An operator's shelf projects from the flat front of a steel console 542 mm wide, and is built as a closed box 47 mm high: this part forms its top and, used a second time, its bottom, with a bent band between them that follows the part's outline. On it lie a keyboard of 282 × 132 mm and a mouse pad of 170 × 156 mm, side by side, with their leads behind, and someone standing may lean on the front edge with 150 N. The shelf may reach at most 220 mm from the console's front into the aisle, people brush past its corners, and it is wiped with alcohol; 80 pieces a year.

Keyboard and pad together take 452 mm of the 542 mm width, so they fit in one row. The pad's 156 mm sets the depth: 190 mm leaves 34 mm for leads and margins, and stays within the aisle limit.

The piece is a flat blank of 2 mm DC01, laser cut, then welded to band and console and coated with them. The outer corners have an 18 mm radius, kind to a passing hip and easy for the band to follow. The rear corners stay square against the console.

Alone, such a plate would sag 4.5 mm under 150 N at its edge. In the box, two plates 45 mm apart share the moment as push and pull: 150 × 190 / 45 = 633 N, or 0.6 MPa across the full width.

The part in CadQuery (millimetres):

```python
"""Shelf plate."""

import cadquery as cq

HALF_WIDTH, HALF_DEPTH = 550, 450
CONSOLE_RIGHT = -8
CONSOLE_W = CONSOLE_RIGHT + HALF_WIDTH
SHELF_FRONT = -640
SHELF_CORNER = 18
SHELF_T = 2

depth = SHELF_FRONT + HALF_DEPTH
result = (
    cq.Workplane("XY")
    .box(CONSOLE_W, -depth, SHELF_T, centered=(True, False, False))
    .translate((0, depth, 0))
    .edges("|Z and <Y")
    .fillet(SHELF_CORNER)
)
```
